Half of a tilting camera ball under a drone, with the daylight camera. Datum: the ball's middle; x outward on the tilt axis, y aft, z up.

- Drive: a 26 mm flange at x = 16, four M2.5 screws on a 19 mm circle. The motor, 35 across, reaches x = 14 and gives 0.04 N m.
- A fixed yoke ends at x = 6. Its face has a greased groove, 2.5 wide, 1.2 deep, 69.2 mean diameter.
- Both sensors look forward from y = −39. The camera, 31 g, 27 across and 22.5 long with a 32 × 1.5 front flange, sits at x = 32, z = −12. The range finder, 6 g and 12 across, sits at x = 25, z = 16.
- A front ring covers both, held by nine 2.2 mm tapping screws.
- A weight must balance them about the tilt axis; brass, 14 × 22, is planned.
- A 3 mm pin stands out of the yoke to x = 14, at y = 19.9, z = −18.2. Travel is 25° up to 90° down, and the pin must stop it soon after.
- A round cap closes the outer end.
- Spray; 60 a year.

With 0.04 N m to turn it, the half can't afford a rubbing seal. A lip 1.2 mm thick reaches 0.7 mm into the yoke's groove and touches nothing; the grease does the sealing.

The body is a ball of 38.5 mm radius stretched outward, with 1.4 mm walls. A turret flares from the sensors' face until it runs into the ball. Tubes inside hold the sensors, and the camera's flange lies flush in a 1.5 mm recess. No simple mould would release this in one piece, so it is powder-printed in PA12.

A 2 mm web takes the drive's flange. The weight sits behind the axis in a pocket at y = 26.5, opposite the sensors. In brass its 29 g balance only three quarters of their forward pull: 760 g·mm against 37 g × 27.75 mm = 1030 g·mm. The half itself, 39 g with its middle 7.3 mm forward, adds 285 g·mm, and the front ring with its screws, some 4 g at y = −39, another 156: 1470 g·mm in all. So tungsten alloy (17 g/cm³) is asked of the weight's designer, in the planned size, 14 × 22: its 58 g give 1530 g·mm. In height a part stays unbalanced: the sensors lie 31 × 12 − 6 × 16 = 276 g·mm below the axis, the half and its ring about 100, and the weight, at z = 3, only 58 × 3 = 174 g·mm above it. When the camera looks down, the drive must hold the other 202 g·mm, which takes 0.002 of its 0.04 N m.

Alone, the pocket would hang on the skin by a sliver 1 mm long and under 6 mm wide at its outer end; elsewhere it would miss the skin by up to 1.8 mm, and it misses the web by 0.4 mm. That is too little to carry the weight through a hard landing, or to take a blow from the pin. So a rib 6 mm wide joins the pocket to the skin along the pocket's whole length, 23.5 mm. If a landing throws the weight sideways at fifty times gravity, it pulls with 28 N, 11 mm inside the skin. The skin on each side of the rib then takes 28 × 11 / 2 = 154 N mm, which is 20 MPa in its 1.4 mm wall; PA12 bears about 45. The drive presses the pocket on the pin with only 0.04 N m / 27 mm = 1.5 N.

Two features meet the pin. A 5 mm lug on the web stops the half at 95° down, and the weight's pocket stops it at about 27° up. The outer end is cut flat at x = 54, with six small holes for the cap. A shallow dash is sunk in the skin.

CAD program (CadQuery, mm):

```python
"""Zoom shell. The yoke's stop pin meets a lug on its web when it looks down, and the weight's pocket when it looks up."""

import math
import cadquery as cq

BOND = 0.2
BALL_R = 38.5
BALL_CORE = 21
BALL_RIM = 7
BALL_END = 54
BALL_WALL = 1.4
FACE_Y = -39
LENS_D = 30
TURRET_D = 42.6
BEZEL_PCD = 37
SENSOR_D, RANGER_D = 27, 12
RANGER_LOBE_D, FLARE_LINES, FLARE_SINK = 26, 36, 0.3  # each turret flares out until it runs into the ball, aimed this far under its skin
ZOOM_PORT = (32, -12)
RANGER_PORT = (25, 16)
ZOOM_DASH, ZOOM_DASH_AT = (14, 1.2, 0.4), (43, -35, 10)
END_PCD = 31
LABYRINTH_D = 69.2
LIP = (1.2, 1.7)
WEIGHT_D, WEIGHT_L, WEIGHT_AT = 14, 22, (10, 26.5, 3)  # tungsten alloy; it sits behind the tilt axis, against the pull of the sensors
WEIGHT_RIB = 6  # width of the rib that joins the weight's pocket to the skin
GIMBAL_H = 14
ROTOR_PCD = 19
FLANGE_D = 26
TILT_FLANGE_T = 2
WEB_T = 2
TILT_RANGE = (-25, 90)
STOP_PIN = (3, 20)
STOP_PIN_AT = (27, 317.5)
STOP_LUG, TILT_OVERRUN = (5, 6), 5  # the lug meets the pin this far past straight down


def polar(radius, angle):
    return radius * math.cos(math.radians(angle)), radius * math.sin(math.radians(angle))


def ring_of(diameter, count, first=0):
    return [polar(diameter / 2, first + 360 * k / count) for k in range(count)]


def side_view(x):
    """A workplane (y, z) that looks along the tilt axis."""
    return cq.Workplane("YZ", origin=(x, 0, 0))


def front_view():
    """A workplane (x, z) on the turret's face; the body lies on its negative side."""
    return cq.Workplane("XZ", origin=(0, FACE_Y, 0))


def on_skin(body, inside, way, x_dir):
    """The plane where a line from inside leaves the body, z along the normal."""
    inside, way, x_dir = cq.Vector(inside), cq.Vector(way), cq.Vector(x_dir)
    line = cq.Edge.makeLine(inside, inside + way * 20)
    point = max((v.Center() for v in line.intersect(body.val()).Vertices()), key=lambda hit: hit.dot(way))
    spot = cq.Vertex.makeVertex(*point.toTuple())
    normal = min(body.faces().vals(), key=lambda face: face.distance(spot)).normalAt(point)
    return cq.Plane(point, x_dir - normal * normal.dot(x_dir), normal)


WEB_X = GIMBAL_H + TILT_FLANGE_T  # each half's web lies this far from the ball's middle
ZOOM_SCREWS = [*[(ZOOM_PORT[0] + u, ZOOM_PORT[1] + v) for u, v in (polar(BEZEL_PCD / 2, a) for a in (10, 62, 165, 215, 268, 318))],
               *[(RANGER_PORT[0] + u, RANGER_PORT[1] + v) for u, v in (polar(10, a) for a in (20, 125, 200))]]
END_SCREWS = ring_of(END_PCD, 6, 30)
SENSOR_L, PANE_T = 21, 1.5


def zoom_turret(grow=0):
    """Two circles and their common tangents."""
    big, small, span = TURRET_D / 2 + grow, RANGER_LOBE_D / 2 + grow, math.dist(ZOOM_PORT, RANGER_PORT)
    heading = math.degrees(math.atan2(RANGER_PORT[1] - ZOOM_PORT[1], RANGER_PORT[0] - ZOOM_PORT[0]))
    spread = math.degrees(math.acos((big - small) / span))
    up = cq.Vector(0, 0, 1)
    low = cq.Edge.makeCircle(big, cq.Vector(*ZOOM_PORT, 0), up, heading + spread, heading + 360 - spread)
    high = cq.Edge.makeCircle(small, cq.Vector(*RANGER_PORT, 0), up, heading - spread, heading + spread)
    tangents = [cq.Edge.makeLine(low.endPoint(), high.startPoint()), cq.Edge.makeLine(high.endPoint(), low.startPoint())]
    return cq.Wire.combine([low, high, *tangents])[0].moved(cq.Location(front_view().plane))


def capsule(wall, start):
    r = BALL_R - wall
    u, v = polar(r, 45)
    return (
        cq.Workplane("XY")
        .moveTo(start, 0)
        .lineTo(start, r)
        .lineTo(BALL_CORE, r)
        .threePointArc((BALL_CORE + u, v), (BALL_CORE + r, 0))
        .close()
        .revolve(360, (0, 0, 0), (1, 0, 0))
    )


def flare(wall=0):
    """The turret's flank: straight lines from the rim of its face to where they touch the ball; with wall, the room inside."""
    centre, r, rim = cq.Vector(BALL_CORE, 0, 0), BALL_R - FLARE_SINK - wall, zoom_turret(-wall)
    face, foot = [rim.positionAt(k / FLARE_LINES) for k in range(FLARE_LINES)], []
    for point in face:
        out = cq.Vector(point.x, 0, point.z) - centre
        ahead, beside = polar(r, math.degrees(math.atan2(out.Length, -FACE_Y) + math.acos(r / (point - centre).Length)))
        foot.append(centre + out.normalized() * beside - cq.Vector(0, ahead, 0))
    root = [(cq.Vector(p.x, 0, p.z) + centre) * 0.5 for p in foot]
    rings = [
        cq.Wire.assembleEdges([cq.Edge.makeSpline(ring, periodic=True, parameters=list(range(FLARE_LINES + 1)))])
        for ring in (face, foot, root)
    ]
    flank = cq.Workplane(obj=cq.Solid.makeLoft(rings, True))
    return flank.cut(cq.Workplane("XY").box(2 * (BALL_RIM + 2.5), 120, 120))


# the shell and its turret
face_plate = cq.Solid.extrudeLinear(zoom_turret(0.3), [], cq.Vector(0, 7, 0))
room = (
    capsule(BALL_WALL, BALL_RIM + 2)
    .union(flare(BALL_WALL))
    .cut(cq.Workplane(obj=face_plate))
    .cut(side_view(BALL_END - 5).circle(25).extrude(20))
)
half = capsule(0, BALL_RIM).union(flare()).cut(room)

# the labyrinth's lip
half = half.cut(side_view(BALL_RIM - 1).circle((LABYRINTH_D - LIP[0]) / 2).extrude(4))
half = half.union(
    side_view(BALL_RIM - LIP[1]).circle((LABYRINTH_D + LIP[0]) / 2).circle((LABYRINTH_D - LIP[0]) / 2).extrude(LIP[1])
)

# the weight's pocket
x, y, z = WEIGHT_AT
pocket = (
    side_view(x).moveTo(y, z).circle(WEIGHT_D / 2 + 1.6).extrude(WEIGHT_L + 1.5)
    .union(side_view(x).moveTo((y + BALL_R) / 2, z).rect(BALL_R - y, WEIGHT_RIB).extrude(WEIGHT_L + 1.5))
    .intersect(capsule(BALL_WALL / 2, BALL_RIM))
)
half = half.union(pocket).cut(side_view(x).moveTo(y, z).circle(WEIGHT_D / 2 + BOND).extrude(WEIGHT_L))

# the web
web = (
    side_view(WEB_X).circle(BALL_R - 1).extrude(WEB_T)
    .cut(side_view(WEB_X).moveTo(0, -6 + 50 / 2).rect(100, 50).extrude(WEB_T))
    .union(side_view(WEB_X).circle(FLANGE_D / 2).extrude(WEB_T))
)
half = half.union(web).cut(side_view(WEB_X).pushPoints(ring_of(ROTOR_PCD, 4)).circle(2.8 / 2).extrude(WEB_T))

# two sensor pockets
for port, d in ((ZOOM_PORT, SENSOR_D), (RANGER_PORT, RANGER_D)):
    half = (
        half.union(front_view().moveTo(*port).circle(d / 2 + 1.4).extrude(-(SENSOR_L + 3)))
        .cut(front_view().moveTo(*port).circle(d / 2 + BOND).extrude(-(SENSOR_L + PANE_T)))
        .cut(front_view().moveTo(*port).circle((d - 2.5) / 2).extrude(-(SENSOR_L + 4)))
    )
half = half.cut(front_view().moveTo(*ZOOM_PORT).circle((LENS_D + 2) / 2 + BOND).extrude(-PANE_T))
half = half.cut(front_view().pushPoints(ZOOM_SCREWS).circle(1.7 / 2).extrude(-5.8))

# the seat of the end cap
half = (
    half.cut(side_view(BALL_END).circle(21).extrude(10))
    .cut(side_view(BALL_END).circle((END_PCD - 6) / 2).extrude(-7))
    .cut(side_view(BALL_END).pushPoints(END_SCREWS).circle(1.3 / 2).extrude(-4.2))
)

length, width, depth = ZOOM_DASH
radius, angle = STOP_PIN_AT
touch = 2 * math.degrees(math.asin((STOP_PIN[0] + STOP_LUG[0]) / (4 * radius)))
lug_at = polar(radius, angle - TILT_RANGE[1] - TILT_OVERRUN - touch)
half = half.union(side_view(WEB_X).moveTo(*lug_at).circle(STOP_LUG[0] / 2).extrude(-STOP_LUG[1]))

dash = cq.Workplane(on_skin(half, ZOOM_DASH_AT, (2, 0, 1), (-1, 0, 1.7))).slot2D(length, width).extrude(depth, both=True)

result = half.cut(dash)
```
